Please draw the box that encloses the belt drive of an electric cylinder and passes its thrust to the rear mount. Zero is the outer mounting face on the screw's axis; up is towards the motor plate, whose underside is at 38.

The plate covers x = -115 to 35 and is 70 deep, with M5 threads 10 deep at x = 28.5, -28.5 and -86, y = ±28.5. On the screw's axis a pulley 42 mm across spans 17 to 37, and its 28 mm hub reaches down to 6. The motor's pulley, at x = -75 and up to 2 mm further out, ends at 18. The belt's outside runs at 20.3 mm radius.

The rear mount follows ISO 15552 size 40: a 35 mm spigot 4 high, and M6 threads 16 deep on a 38 mm square. Thrust is 2,030 N both ways. The inside must stay free of dust. Yearly need: 1,000.

The M6 threads want 16 mm of floor, but the hub reaches to 6. So I keep the floor at 16 and sink only a round pocket, 32 x 12, for the hub. Under it 4 mm of floor and the 4 mm spigot still make 8 mm of metal.

The belt pocket is 132 x 48 with 10 mm corners, which suit a stout end mill. It clears the pulley's flanges by 3 mm. The 11 mm side walls that remain carry the six screws, through 5.5 mm holes with counterbores 7.5 deep, so the heads sit below the mounting face.

It is milled from 6061 flat bar in two set-ups, pocket first, then the mounting face, and anodised. In steel the same shape would weigh about 1.3 kg more. The spigot is 34.9 mm across, and the M6 threads run through into the pocket, so they tap cleanly.

CAD program (CadQuery, mm):

```python
"""Belt box."""

import cadquery as cq

BOLT_SQUARE = 38
BOSS_D = 34.9
MOUNT_THREAD = 16
M5_CLEAR = 5.5
M5_CBORE = 9.5
BOX_L = 150
BOX_H = 38
BOX_R = 5
BOX_END = 35
BOX_W, BOX_FLOOR, HUB_POCKET_D, HUB_POCKET_H = 70, MOUNT_THREAD, 32, 12
POCKET_X, POCKET_L, POCKET_W, POCKET_R = -36, 132, 48, 10
BOX_BOLT = 28.5
END_BOLT = -86
BOX_CBORE_H = 7.5
BOX_X = BOX_END - BOX_L / 2
MOUNT_D = BOSS_D
MOUNT_H = 4
CORNERS = [(x * BOLT_SQUARE / 2, y * BOLT_SQUARE / 2) for x, y in ((1, 1), (-1, 1), (-1, -1), (1, -1))]
BOX_BOLTS = [(x, side * BOX_BOLT) for x in (BOX_BOLT, -BOX_BOLT, END_BOLT) for side in (1, -1)]

pocket = (
    cq.Workplane("XY", origin=(POCKET_X, 0, BOX_FLOOR))
    .box(POCKET_L, POCKET_W, BOX_H, centered=(True, True, False))
    .edges("|Z")
    .fillet(POCKET_R)
)
hub_pocket = (
    cq.Workplane("XY", origin=(0, 0, BOX_FLOOR - HUB_POCKET_H))
    .circle(HUB_POCKET_D / 2)
    .extrude(HUB_POCKET_H)
)

# ISO 15552 size 40 rear face
mount = (
    cq.Workplane("XY")
    .circle(MOUNT_D / 2)
    .extrude(-MOUNT_H)
    .faces("<Z")
    .edges()
    .chamfer(0.5)
)

box = (
    cq.Workplane("XY", origin=(BOX_X, 0, 0))
    .box(BOX_L, BOX_W, BOX_H, centered=(True, True, False))
    .edges("|Z")
    .fillet(BOX_R)
    .cut(pocket)
    .cut(hub_pocket)
    .union(mount)
)

box = (
    box.copyWorkplane(cq.Workplane("XY"))
    .pushPoints(CORNERS)
    .circle(6 / 2)
    .cutBlind(BOX_FLOOR)
)

# Bolt heads sit in the underside
box = (
    box.copyWorkplane(cq.Workplane("XY").workplane(invert=True))
    .pushPoints(BOX_BOLTS)
    .cboreHole(M5_CLEAR, M5_CBORE, BOX_CBORE_H)
)

result = box
```
